This is the body of an insulating plug that lies loose in a 122 mm furnace tube at up to 1,100 °C, in vacuum or process gas. Measured from its open end, it holds soft fibre discs to a depth of 65 mm; most are 108 mm across when free and should be gripped by about 3 mm. A flat plate 110 mm across closes the open end. At the other end a handle lands on two round seats, 12 mm across and 30 mm either side of the axis, at a height of 73.5 mm. A jam puts 100 N of pull on each seat, or 50 N sideways acting 39.5 mm above it. The 0.56 litres of gas inside must leave at 0.12 l/s with under 0.2 bar of lag, at the handle end. 400 are needed a year, from a glass shop without moulds.

Fused quartz takes the heat and stays clean. Stock tube, 110 mm with a 2.5 mm wall, gives the 105 mm bore that grips the discs, and leaves 12 mm in the furnace tube. Without moulds, the end is closed on a glass lathe.

The handle loads the crown in bending, so the glass is gathered there to 6 mm. Radii of 16 mm outside and 10 mm inside spring from the same height, so the wall thickens gradually, and the shoulder has no sharp edge to score the tube. Each seat flares through a 2.5 mm fillet. The flares end 38.5 mm from the axis, just inside the flat, which ends at 39.

A 1.5 mm vent passes the gas at about 68 m/s, for a lag near 0.08 bar at a flow coefficient of 0.6. It is drilled from both sides, with a 2.5 mm mouth outside. Inside, an 8 mm cone spreads the flow over 50 mm² of fibre.

CAD program (build123d, mm):

```python
"""Shell. Cup with its rim on z = 0. The crown has the vent and two flared weld feet."""

from build123d import *

BODY_D = 110
BODY_H = 75
SHOULDER_R = 16
WALL = 2.5  # stock tube 110 x 2.5
CROWN_T = 6  # gathered as the tube is closed, to carry the handle
VENT_D = 1.5
VENT_MOUTH_D = 2.5
VENT_CONE_D = 8  # inside: the felt bridges it, so that gas leaves the felt slowly
FOOT_R = 2.5  # fillet of filler rod, laid as each foot is welded and drawn with the shell
HANDLE_W = 72
ROD_D = 12
DISC_T = 4
SHELL_H = BODY_H - DISC_T
ROOM_D = BODY_D - 2 * WALL
ROOM_H = SHELL_H - CROWN_T
ROOM_R = SHOULDER_R - CROWN_T
LEG_PITCH = HANDLE_W - ROD_D
FEET_X = (-LEG_PITCH / 2, LEG_PITCH / 2)

with BuildPart() as shell:
    with BuildSketch(Plane.XZ) as outside:
        Rectangle(BODY_D / 2, SHELL_H, align=Align.MIN)
        fillet(outside.vertices().sort_by_distance((0, 0))[-1], SHOULDER_R)
    revolve(axis=Axis.Z)
    with BuildSketch(Plane.XZ) as room:
        Rectangle(ROOM_D / 2, ROOM_H, align=Align.MIN)
        fillet(room.vertices().sort_by_distance((0, 0))[-1], ROOM_R)
    revolve(axis=Axis.Z, mode=Mode.SUBTRACT)
    for x in FEET_X:
        with BuildSketch(Plane.XZ.shift_origin((x, 0, SHELL_H))):
            Rectangle(ROD_D / 2 + FOOT_R, FOOT_R, align=Align.MIN)
            with Locations((ROD_D / 2 + FOOT_R, FOOT_R)):
                Circle(FOOT_R, mode=Mode.SUBTRACT)
        revolve(axis=Axis((x, 0, 0), (0, 0, 1)))
    with Locations((0, 0, SHELL_H)):
        CounterSinkHole(VENT_D / 2, VENT_MOUTH_D / 2, counter_sink_angle=90)  # open to the core
    with Locations(Plane((0, 0, ROOM_H), z_dir=(0, 0, -1))):
        CounterSinkHole(VENT_D / 2, VENT_CONE_D / 2, CROWN_T, counter_sink_angle=90)

result = shell.part
```
